Behind the face of a delivery robot, one bracket has to carry both an LED screen and the plastic front shell, and hold them off a sheet-metal bulkhead. With the centre of the screen's back as datum, the screen has M3 threads at (±88, ±36) mm and plugs in its middle and 66 mm to one side; the shell's screw bosses, for 4.2 mm screws, end in the same plane at x = ±106, 5 and 39 mm up; the bulkhead lies 50 mm behind, with M4 holes at (±40, ±61) that are reached from its far side. Screen and shell weigh under 1 kg, centred about 15 mm in front of the datum, and kerb jolts make that 30 N; it stays dry, and 250 are made a year.

Screen and shell end in one plane, so one flat sheet can take both, and four legs folded from it bridge the 50 mm. I use 1.52 mm aluminium 5052, laser cut and bent; the piece stays dry and is left bare.

The jolt makes a moment of 30 × 65 = 1,950 N mm at the bulkhead. The feet are 122 mm apart in height, so a pair of legs sees only 16 N of push or pull. Each leg is 24 mm wide and ends in a 17 mm foot. The 30 N also bends the legs across their thin side, and that is the harder load: 7.5 N each over at most 50 mm makes 375 N mm, or 41 MPa in a section of 24 × 1.52 mm, where 5052-H32 yields at 160 MPa or more.

The feet have clinched M4 nuts, because the screws come from the bulkhead's far side. The sheet widens to 228 mm only at the height of the shell's screws. Those holes are 5.3 mm, which gives the moulded bosses some play.

A window of 156 × 56 mm in the middle leaves both plugs free, so the screen can be wired after it is mounted.

CAD program (CadQuery, mm):

```python
"""Face bracket. The centre of the screen's back lies at (0, -224, 347); the front looks toward -y, and z is up."""

import cadquery as cq

THIN = 1.52
CLEAR = {2.2: 2.6, 2.9: 3.4, 3: 3.4, 4: 4.5, 4.2: 4.8, 5: 5.5}  # clearance holes by screw size
CLINCH = {3: (4.2, 6.3, 1.5), 4: (5.4, 7.9, 2), 5: (6.4, 8.7, 2)}  # self-clinching nuts: hole, body, height
SCREEN_Z = 347
LED_BACK = -224
LED_SCREWS = [(x, SCREEN_Z + z) for x in (-88, 88) for z in (-36, 36)]
FASCIA_SCREWS = [(x, z) for x in (-106, 106) for z in (352, 386)]
FRAME_FRONT = -174
FACE_FEET = [(x, SCREEN_Z + z) for x in (-40, 40) for z in (-61, 61)]


def across(y, z=0):
    """A workplane seen from the front: its x is x, its y is z."""
    return cq.Workplane("XZ", origin=(0, y, z))


def at_corner(x, z):
    """Picks the edges at x and -x, at the height z from the screen's centre."""
    return lambda e: abs(abs(e.Center().x) - x) < 0.1 and abs(e.Center().z - SCREEN_Z - z) < 0.1


t, (u0, u1), v = THIN, (28, 52), 47
edge = [(u0, 3 - v), (u0, -v), (u1, -v), (u1, 3 - v), (96, 3 - v), (96, -4), (114, -4), (114, 47), (u1 + 6, 47), (u1 + 3, v - 3), (u1, v - 3), (u1, v),
        (u0, v), (u0, v - 3)]
leg = FRAME_FRONT - LED_BACK - 4 * t

plate = (
    across(LED_BACK, SCREEN_Z)
    .polyline(edge + [(-x, z) for x, z in edge[::-1]])
    .close()
    .extrude(-t)
)
plate = plate.edges("|Y").filter(
    lambda e: at_corner(96, 3 - v)(e) or at_corner(114, -4)(e) or at_corner(114, 47)(e)
).fillet(4)
plate = plate.edges("|Y").filter(at_corner(96, -4)).fillet(3)

window = across(LED_BACK, SCREEN_Z).rect(156, 56).extrude(-t).edges("|Y").fillet(8)
plate = (
    plate.cut(window)
    .cut(across(LED_BACK).pushPoints(LED_SCREWS).circle(CLEAR[3] / 2).extrude(-t))
    .cut(across(LED_BACK).pushPoints(FASCIA_SCREWS).circle((CLEAR[4.2] + 0.5) / 2).extrude(-t))
)

# A post bent back from the plate, with a foot bent outward at its end
post = (
    cq.Workplane("YZ", origin=(u0, LED_BACK, SCREEN_Z))
    .moveTo(0, v - 3)
    .lineTo(0, v)
    .tangentArcPoint((2 * t, v + 2 * t), relative=False)
    .lineTo(2 * t + leg, v + 2 * t)
    .tangentArcPoint((3 * t + leg, v + 3 * t), relative=False)
    .lineTo(3 * t + leg, v + 3 * t + 17)
    .lineTo(4 * t + leg, v + 3 * t + 17)
    .lineTo(4 * t + leg, v + 3 * t)
    .tangentArcPoint((2 * t + leg, v + t), relative=False)
    .lineTo(2 * t, v + t)
    .tangentArcPoint((t, v), relative=False)
    .lineTo(t, v - 3)
    .close()
    .extrude(u1 - u0)
    .edges("|Y and >Z")
    .fillet(4)
)
posts = post.mirror("YZ", union=True).mirror("XY", (0, 0, SCREEN_Z), union=True)

result = plate.union(posts).cut(
    across(FRAME_FRONT).pushPoints(FACE_FEET).circle(CLINCH[4][0] / 2).extrude(3)
)
```
